The rotor of an eight-pole motor needs an iron ring between its shaft and its magnets, built up to 160 mm long from identical sheets. Angles count from the shaft's keyway.

- Shaft: 34 mm, with a keyway 5.1 mm wide whose floor is 15 mm from the axis.
- Magnets: eight arcs of 38°, inner radius 23 mm, 4 mm thick, glued on; they need locating round the ring.
- The stator has twelve teeth. The magnets of the front and rear half must stand 7.5° apart to cancel cogging, with the same sheet in both.
- Flux density at the magnets' outer face about 0.9 T, steady in the rotor.
- Peak torque 47.6 N m over the whole stack; 5,000 rpm.
- 960,000 a year.

At nearly a million a year this is a stamping, with bore and outline cut in one stroke. The flux hardly changes in the rotor, so 0.5 mm M400-50A is thin enough.

The ring is 46 mm outside and 34.1 in the bore, almost 6 mm deep. Half a pole sends it 9 mm of arc at 0.9 T, so it works at 9 × 0.9 / 6 = 1.35 T, short of saturation.

Eight ribs, 2.4 mm wide and 1.2 high, stand in the 2.8 mm gaps between magnets and set their places for gluing. A 5 mm tab reaches into the keyway and clears its floor by 0.3 mm.

The ribs are turned so that a pole's middle lies 3.75° from the tab. Turning the sheet over puts it 3.75° on the other side, and the two halves stand 7.5° apart with one die.

The model, in CadQuery:

```python
"""Rotor lamination."""

import cadquery as cq

SHEET = 0.5
POLES = 8
YOKE_D = 46
SKEW = 3.75  # from the driving tab to a pole; the rear half of the core is turned over, which cancels the cogging
POLE_RIB, CORE_TAB, CORE_PLAY = (2.4, 1.2), (5, 2), 0.1  # (width, height) of the ribs between magnets and of the driving tab
CORE_SEAT_D = 34

lamination = (
    cq.Workplane("XY")
    .circle(YOKE_D / 2)
    .circle((CORE_SEAT_D + CORE_PLAY) / 2)
    .extrude(SHEET)
    .polarArray(YOKE_D / 2, 180 / POLES + SKEW, 360, POLES)
    .rect(2 * POLE_RIB[1], POLE_RIB[0])
    .extrude(SHEET)
    .pushPoints([(CORE_SEAT_D / 2 + 0.3, 0)])
    .rect(2 * CORE_TAB[1], CORE_TAB[0])
    .extrude(SHEET)
)

result = lamination
```
